Four hydraulic hoses and a cable run down the crane of a harvester head and need a firm hold beside the boom, so that the loop below them can tug along the boom (allow 2 kN) without moving them. The boom is a 150 mm square tube with its corners rounded at 16 mm; measured sideways from its centre line, the hoses' unions sit at 0, 60, 130 and 190 mm with round waists of 45, 32, 32 and 45 mm, their axes 60 mm out from the tube's face and their hexagonal collars 41 mm apart, and a separate cap closes on them from outside with M10 bolts at -45, 95 and 235 mm. An M12 x 1.5 gland and a socket for the cable screw in from opposite sides, and 60 sets a year work in rain and frost.

The tug runs along the hoses, so the unions' collars should take it, not friction. A plate 40 thick fits between collars 41 apart. Rolled plate can come more than 1 over its nominal 40, though, so it is measured before cutting and milled to 40 if it exceeds 40.7. S355 welds to the boom, and plasma cutting gives the whole outline, half-round seats included. The cable's hole is too narrow for plasma in this plate; it is drilled 10.5 and tapped M12 x 1.5 from both sides.

The edge toward the cap stops 1 short of the unions' axes. The bolts therefore close on the waists before the two halves can meet. Their M10 threads are 22 deep; the middle one stands between two seats with 14 of steel on each side.

The root is 108 wide and lies on the flat of the tube, inside its rounded corners. From there the plate reaches out to 252. Its weakest section is at 60, where the cable's hole and a seat leave 32 of steel: 2,000 N × 130 / (32 × 40² / 6) = 30 MPa. The outer edge can therefore taper from 59 to 38 deep.

The part in build123d (millimetres):

```python
"""Hose clamp. The half that is welded to the boom.

x runs sideways from the boom's centre line and z along the boom. Outward is -y: the tube's face is at y = -75.
"""

from math import acos, asin, atan2, cos, degrees, hypot, radians, sin, tan
from typing import NamedTuple
from build123d import *

PITCH = {3: 0.5, 4: 0.7, 5: 0.8, 6: 1, 8: 1.25, 10: 1.5, 12: 1.75, 16: 2, 20: 2.5}
BOOM = 150
CLAMP_PLATE = 40
CLAMP_OUT = 135
CLAMP_SLIT = 2
CLAMP_MIDDLE, CLAMP_HALF = 95, 157
CLAMP_PORTS = [(CLAMP_MIDDLE + x, thread) for x, thread in [(-95, 33), (-35, 22), (35, 22), (95, 33)]]
CLAMP_BOLTS = [CLAMP_MIDDLE + x for x in (-140, 0, 140)]
UNIONS = {33: (45, 50), 22: (32, 36)}
CLAMP_CABLE = (60, -93)


class Lobe(NamedTuple):
    """A circle that an outline wraps round."""
    x: float
    y: float
    r: float


def polar(length, angle, about=(0, 0)):
    return (about[0] + length * cos(radians(angle)), about[1] + length * sin(radians(angle)))


def outline(corners):
    """A face through corners (x, y), rounded corners (x, y, r) and lobes."""
    if sum(a[0] * b[1] - a[1] * b[0] for a, b in zip(corners, corners[1:] + corners[:1])) < 0:
        corners = corners[::-1]
    lines = []
    for a, b in zip(corners, corners[1:] + corners[:1]):
        ra, rb = (c.r if isinstance(c, Lobe) else 0 for c in (a, b))
        way = degrees(atan2(b[1] - a[1], b[0] - a[0]) - asin((rb - ra) / hypot(b[0] - a[0], b[1] - a[1])))
        lines.append([Vector(polar(ra, way - 90, a)), Vector(polar(rb, way - 90, b)), Vector(polar(1, way))])
    edges = []
    for k, corner in enumerate(corners):
        before, after = lines[k - 1], lines[k]
        if len(corner) == 3:
            if not isinstance(corner, Lobe):
                back = corner[2] * tan(acos(before[2].dot(after[2])) / 2)
                before[1], after[0] = before[1] - before[2] * back, after[0] + after[2] * back
            edges.append(Edge.make_tangent_arc(before[1], before[2], after[0]))
    face = Face(Wire.combine(edges + [Edge.make_line(a, b) for a, b, _ in lines])[0])
    return face if face.normal_at().Z > 0 else -face


def holes(places, d):
    with Locations(*places):
        Circle(d / 2, mode=Mode.SUBTRACT)


def turned(profile):
    """A face of (radius, z) corners, ready to revolve about Z."""
    return Plane.XZ * outline(profile)


def tapped(d, deep, pitch=None):
    """A blind thread from z = 0 downward, with the tap drill's run-out and point."""
    pitch = pitch or PITCH[d]
    core, floor = round(d - pitch, 1) / 2, deep + 3 * pitch
    return Solid.revolve(turned([(0, 5), (d / 2, 5), (d / 2, -deep), (core, -deep), (core, -floor), (0, -floor - core / tan(radians(59)))]), 360, Axis.Z)


def facing(point, way, x_dir=None):
    return Plane(Vector(point), x_dir=x_dir, z_dir=Vector(way)).location


def union_seats():
    for x, thread in CLAMP_PORTS:
        yield Pos(x, -CLAMP_OUT) * Face(Wire.make_circle(UNIONS[thread][0] / 2))


start, end, slit = CLAMP_MIDDLE - CLAMP_HALF, CLAMP_MIDDLE + CLAMP_HALF, CLAMP_SLIT / 2 - CLAMP_OUT
with BuildPart() as clamp:
    with BuildSketch():
        add(outline([(start, -BOOM / 2 - 20, 10), (-50, -BOOM / 2), (58, -BOOM / 2), (end, slit + 38, 10), (end, slit), (start, slit)]))
        add(list(union_seats()), mode=Mode.SUBTRACT)
        holes([CLAMP_CABLE], 12)
    extrude(amount=CLAMP_PLATE)
    with Locations(*(facing((x, slit, CLAMP_PLATE / 2), (0, -1, 0)) for x in CLAMP_BOLTS)):
        add(tapped(10, 22), mode=Mode.SUBTRACT)

result = clamp.part
```
